Each front motor of a small quadcopter sits on an arm like this, and the same piece must serve left and right, which makes 1,000 a year. From the motor's axis, four M2 screws lie on a 9 mm circle, 45° off the arm's line, and a 4 mm clip turns just below the motor's face; the body's two plates, 3.42 mm apart, clamp the inner end from about 51 mm inwards and locate it by 3.0 mm shanks at 55 mm on the line and at 63.8 mm, 4.4 mm towards the nose. Outside the motor a soft foot snaps on, with a socket 4.2 mm wide at 7.6 mm, 5.6 at 9.4 and 2.2 at 12.8; three 1.4 mm wires run inwards on top, held by a 1.8 mm wide cable tie round the arm at 48 mm, and a hard landing pushes up on this foot with 50 N, 6.8 mm outside the axis.

Bending under 50 N sets the section, and use on both sides asks for a flat piece without countersinks, which can simply be turned over. The gap's 3.42 mm isn't a stock thickness, so I mill 4 mm 7075-T6 sheet down to it on both faces, rout the outline and anodise it.

The shank is 6.6 mm wide and grows to 9.2 mm at the clamp screw. Two slots, 11 x 2.8 mm, save weight under the wires. At the inner slot's end the stress is 50 x 39.4 / (3.8 x 3.42² / 6) = 266 MPa. At the 3.1 mm hole for the first shank it is at most 50 x 61.8 / (6.1 x 3.42² / 6) = 260 MPa. Yield is about 500.

The motor's pad is 12.2 mm wide, waisted between the screws, with a 4.6 mm hole that leaves the clip 0.3 mm all round. The tip is cut as a barb to the foot's socket, so the foot needs no screw.

CAD program (FreeCAD, mm):

```python
"""Front arm. Its origin is on the motor's axis, with x outwards.

Places in the frame are measured from the middle between the four motors, x to the left, the nose at -y.
"""

import math

import FreeCAD as App
import Part
from FreeCAD import Vector

ARM_T = 3.42
M2_CLEAR = 2.2
FRONT_MOTOR, FRONT_SWEEP = (72, -53.5), -18
FRONT_CLAMP = 55
FRONT_TIE = 48
ARM_HALF, ARM_ROOT_HALF = 3.3, 4.6
MOTOR_PAD_HALF, MOTOR_PAD_WAIST = 6.1, 4.6
MOTOR_PCD = 9  # four M2, the standard face of 14xx motors
CLIP_HOLE = 4.6
ARM_TIP = [(7.6, 2.1, 0.8), (9.4, 2.8, 0.6), (12.8, 1.1, 0.8)]  # neck, barb and point under the foot
ARM_SLOT_L, ARM_SLOT_W, ARM_SLOT_FIRST, ARM_SLOT_PITCH = 11, 2.8, 15.5, 13  # lightening slots under the motor wires
FRONT_SLOTS = 2
STACK_Y, STACK_PITCH = -28, 20  # 20 x 20 flight stack
NUT_PILOT_HOLE = 3.1
TIE_W = 1.8


def rounded(corners):
    """The face inside x, y, radius corners."""
    points = [Vector(x, y, 0) for x, y, r in corners]
    arcs = []
    for i, p in enumerate(points):
        r = corners[i][2]
        back = (points[i - 1] - p).normalize()
        ahead = (points[(i + 1) % len(points)] - p).normalize()
        inward = (back + ahead).normalize()
        half_angle = back.getAngle(ahead) / 2
        length = r / math.tan(half_angle)
        middle = p + inward * (r / math.sin(half_angle) - r)
        arcs.append((p + back * length, middle, p + ahead * length))
    edges = []
    for i, (start, middle, end) in enumerate(arcs):
        edges.append(Part.Arc(start, middle, end).toShape())
        edges.append(Part.LineSegment(end, arcs[(i + 1) % len(arcs)][0]).toShape())
    return Part.Face(Part.Wire(edges))


def slot(x, length, width):
    """The face of a slot along x, with its middle at x."""
    r = width / 2
    x1, x2 = x - length / 2 + r, x + length / 2 - r
    return Part.Face(Part.Wire([
        Part.LineSegment(Vector(x1, -r, 0), Vector(x2, -r, 0)).toShape(),
        Part.Arc(Vector(x2, -r, 0), Vector(x2 + r, 0, 0), Vector(x2, r, 0)).toShape(),
        Part.LineSegment(Vector(x2, r, 0), Vector(x1, r, 0)).toShape(),
        Part.Arc(Vector(x1, r, 0), Vector(x1 - r, 0, 0), Vector(x1, -r, 0)).toShape(),
    ]))


def square(y, pitch):
    return [(sx * pitch / 2, y + sy * pitch / 2) for sx in (1, -1) for sy in (-1, 1)]


def to_arm(motor, sweep, x, y):
    """A place on the left arm from a place in the frame."""
    a, x, y = math.radians(sweep), x - motor[0], y - motor[1]
    return x * math.cos(a) + y * math.sin(a), y * math.cos(a) - x * math.sin(a)


STACK_SCREWS = square(STACK_Y, STACK_PITCH)
MOTOR_SCREWS = square(0, MOTOR_PCD * math.cos(math.pi / 4))


def arm(motor, sweep, clamp, tie, slots, root, stack_screw):
    """A left arm; turned over it is the right one. root: its inner corners in the frame, anticlockwise."""
    half = [(-clamp, ARM_ROOT_HALF, 10), (-tie + TIE_W, ARM_HALF + 0.3, 10), (-tie + 12, ARM_HALF, 10), (-9, ARM_HALF, 3),
            (-MOTOR_PAD_HALF + 0.6, MOTOR_PAD_HALF, 2.9), (-2, MOTOR_PAD_HALF, 2), (0, MOTOR_PAD_WAIST, 1.5), (2, MOTOR_PAD_HALF, 2),
            (MOTOR_PAD_HALF, MOTOR_PAD_HALF, 2.9), (MOTOR_PAD_HALF, ARM_TIP[0][1], 0.8), *ARM_TIP]
    corners = [(x, -y, r) for x, y, r in half] + half[::-1] + [(*to_arm(motor, sweep, x, y), r) for x, y, r in root]
    body = rounded(corners).extrude(Vector(0, 0, ARM_T))

    holes = [(0, 0, CLIP_HOLE)]
    holes += [(x, y, M2_CLEAR) for x, y in MOTOR_SCREWS]
    holes += [(x, y, NUT_PILOT_HOLE) for x, y in ((-clamp, 0), to_arm(motor, sweep, *stack_screw))]
    cuts = [Part.makeCylinder(d / 2, ARM_T + 2, Vector(x, y, -1)) for x, y, d in holes]
    for k in range(slots):
        face = slot(-ARM_SLOT_FIRST - k * ARM_SLOT_PITCH, ARM_SLOT_L, ARM_SLOT_W)
        cuts.append(face.translated(Vector(0, 0, -1)).extrude(Vector(0, 0, ARM_T + 2)))
    return body.cut(cuts)


root = [(14, -30, 2), (5.5, -33, 3), (5.5, -41.8, 3), (13.5, -41.8, 2), (16, -39.8, 2)]

result = arm(FRONT_MOTOR, FRONT_SWEEP, FRONT_CLAMP, FRONT_TIE, FRONT_SLOTS, root, STACK_SCREWS[0])
Part.show(result)
```
